Customers stand low panes, 8 mm thick and 80 mm high, along the front of a camera bench, and need a small foot that holds a pane upright and lets it go without scratching it. Two M4 × 25 countersunk screws, 16 mm apart, come up through the 15 mm bench top under the pane's middle plane. The pane's top may stand at most 95 mm over the bench, because a disc turns above it, and a hand may push there with 20 N. It is used indoors, and we need 8,000 a year.

The clip is a 33 × 16 × 26 mm block of acetal, which does not scratch the pane. It is sawn from flat bar, slotted and tapped. A moulding would suit the number, but the solid base would have to be cored first to avoid sink marks.

The slot is 8.4 mm wide and starts 12.5 mm up, so an 80 mm pane ends at 92.5 mm. The bench screws' heads sit 0.2 mm deep in the bench's underside, so the screws rise 10.2 mm into the clip, which leaves 2.3 mm under the pane. A screw may be 0.4 mm too long and the plywood top 0.5 mm too thin, and 1.4 mm is still left. In a slot that starts 10.5 mm up, a steel tip would then stand 0.6 mm proud and scratch the pane. The screws have about 10 mm of thread in the acetal, which holds the 20 × 92.5 / 8 / 2 = 116 N that a push at the pane's top puts on each. Each side wall is 3.8 mm thick and 13.5 mm high. A 20 N push at the top puts 20 × 80 = 1,600 N mm on the wall's root, or about 20 MPa, which acetal bears.

Two M5 threads through one wall, 18 mm up, take plastic screws that press on the pane. They stand clear of the wall's root.

CAD program (FreeCAD, mm):

```python
"""Pane clip."""

import FreeCAD as App
import Part
from FreeCAD import Vector

PANE_CLIP = (33, 16, 26)
PANE_SLOT = (8.4, 12.5)  # width, and height of its floor, which keeps the bench screws' tips 2.3 under the pane
Y = Vector(0, 1, 0)
Z = Vector(0, 0, 1)
PITCH = {4: 0.7, 5: 0.8}


def tapped(places, size, depth):
    """Threads, drilled three pitches deeper than they are cut."""
    tools = []
    for at, way in places:
        tools.append(Part.makeCylinder(size / 2, depth + 0.2, at - way * 0.2, way))
        tools.append(Part.makeCylinder((size - PITCH[size]) / 2, depth + 3 * PITCH[size], at, way))
    return tools


def pane_clip_holes():
    _, deep, high = PANE_CLIP
    return {"bench": tapped([(Vector(x, 0, 0), Z) for x in (-8, 8)], 4, PANE_SLOT[1] + 2),
            "pane": tapped([(Vector(x, -deep / 2, high - 8), Y) for x in (-8, 8)], 5, 5.8)}


wide, deep, high = PANE_CLIP
clip = Part.makeBox(wide, deep, high, Vector(-wide / 2, -deep / 2, 0))
clip = clip.cut(Part.makeBox(wide, PANE_SLOT[0], high, Vector(-wide / 2, -PANE_SLOT[0] / 2, PANE_SLOT[1])))
for tools in pane_clip_holes().values():
    for tool in tools:
        clip = clip.cut(tool)

result = clip.removeSplitter()
Part.show(result)
```
